We need a heat sink for the thermoelectric cooler of a bench osmometer, 800 a year. It must shed about 55 W into room air of up to 30 °C.

The datum is the middle of the lower edge of the face toward the cooler; x points away from the cooler and z up, in mm. The cooler is 30 x 30, centred at z 102. Two M3 screws at y ±18, z 102 clamp it with 300 N each. A thermal cut-out is held by an M3 screw at y -27, z 40.

Side walls touch the sink at y ±50.5 and carry it. On each side they need M4 threads at x 5, z 12 and 106, and pressed-in 3 mm dowels at x 5, z 22 and 114.

A 60 mm fan, centred at x 29 with its top at z -19, blows upward. A duct wall stands at x 58. Keep below z 122, where the flange of the sample chamber's mouth hangs over the base.

Air comes from below, so the fins stand upright and their channels run straight up. There are 26 fins, 1 mm thick at 4 mm pitch, which fill the 101 mm between the walls. The two outermost faces lie against the walls, so the 25 channels give 25 x 2 x 47 x 120 = 0.28 m². At an estimated 20 W/m²K, 55 W warms them by 55 / (0.28 x 20) = 9.8 K, still to be tested.

The fins are skived up from a 6063 aluminium bar. Fin and base stay one metal, with no joint for the heat to cross, and 47 mm fins with 3 mm gaps are too slender for ordinary milling.

The base is 10 mm thick. The clamp screws bend it about the cooler with 300 x (18 - 7.5) = 3,150 N mm. A strip only 30 mm wide would see 3,150 / (30 x 10² / 6) = 6.3 MPa. The same thickness lets the M3 threads end blind, and leaves 3 mm of metal on each side of the M4 threads. Fin tips end at x 57, 1 mm from the duct.

The model, in build123d:

```python
"""Heat sink."""

from collections import namedtuple
from math import radians, tan
from build123d import *

X = Vector(1, 0, 0)
Y = Vector(0, 1, 0)
CUT = Mode.SUBTRACT
SIDES = (-1, 1)
PITCH = {3: 0.5, 4: 0.7, 5: 0.8, 6: 1, 12: 1}
Bore = namedtuple("Bore", "kind d depth way places through", defaults=[False])  # kind: drill, flat, ream or tap


def pair(half):
    return -half, half


BLOCK_TOP = 200
PELTIER_Z = -20
CLAMP_YS = pair(18)
FINS, FIN_T, FIN_PITCH, FIN_H, SINK_BASE, SINK_Z, SINK_L = 26, 1, 4, 47, 10, 78, 120
STAGE_HALF = ((FINS - 1) * FIN_PITCH + FIN_T) / 2
SINK_SCREWS, SINK_PINS, CUTOUT_AT = (12, 106), (22, 114), (0, -27, 40)
DOWEL_D = 3
DOWEL_L = 8
DOWEL_FIT = 0.02
SINK_HOLES = [Bore("tap", 3, 6.5, X, [(0, y, BLOCK_TOP + PELTIER_Z - SINK_Z) for y in CLAMP_YS] + [CUTOUT_AT]),
              *[Bore("tap", 4, 8, -s * Y, [(SINK_BASE / 2, s * STAGE_HALF, z) for z in SINK_SCREWS]) for s in SIDES],
              *[Bore("ream", DOWEL_D - DOWEL_FIT, DOWEL_L, -s * Y, [(SINK_BASE / 2, s * STAGE_HALF, z) for z in SINK_PINS]) for s in SIDES]]


def aim(point, way):
    return Plane(point, z_dir=way).location


def outline(points, plane):
    """A polygon; a third number rounds that corner."""
    with BuildSketch(plane) as sketch:
        Polygon(*[p[:2] for p in points], align=None)
        for p in points:
            if len(p) == 3:
                fillet(sketch.vertices().sort_by_distance((*p[:2], 0))[0], p[2])
    return sketch.sketch


def turned(points, mode=Mode.ADD):
    revolve(outline(points, Plane.XZ), Axis.Z, mode=mode)


def drill(bores):
    for b in bores:
        steps = [(b.d / 2, 0), (b.d / 2, b.depth)]
        if b.kind == "tap" and not b.through:
            steps += [((b.d - PITCH[b.d]) / 2, b.depth + n * PITCH[b.d]) for n in (0, 3)]
        point = 0 if b.through or b.kind == "flat" else steps[-1][0] * tan(radians(31))
        with BuildPart() as tool:
            turned([(0, 0), *steps, (0, steps[-1][1] + point)])
        add([aim(p, b.way) * tool.part for p in b.places], mode=CUT)


with BuildPart() as p:
    with BuildSketch():
        Rectangle(SINK_BASE, 2 * STAGE_HALF, align=(Align.MIN, Align.CENTER))
        with GridLocations(0, FIN_PITCH, 1, FINS):
            Rectangle(SINK_BASE + FIN_H, FIN_T, align=(Align.MIN, Align.CENTER))
    extrude(amount=SINK_L)
    drill(SINK_HOLES)

result = p.part
```
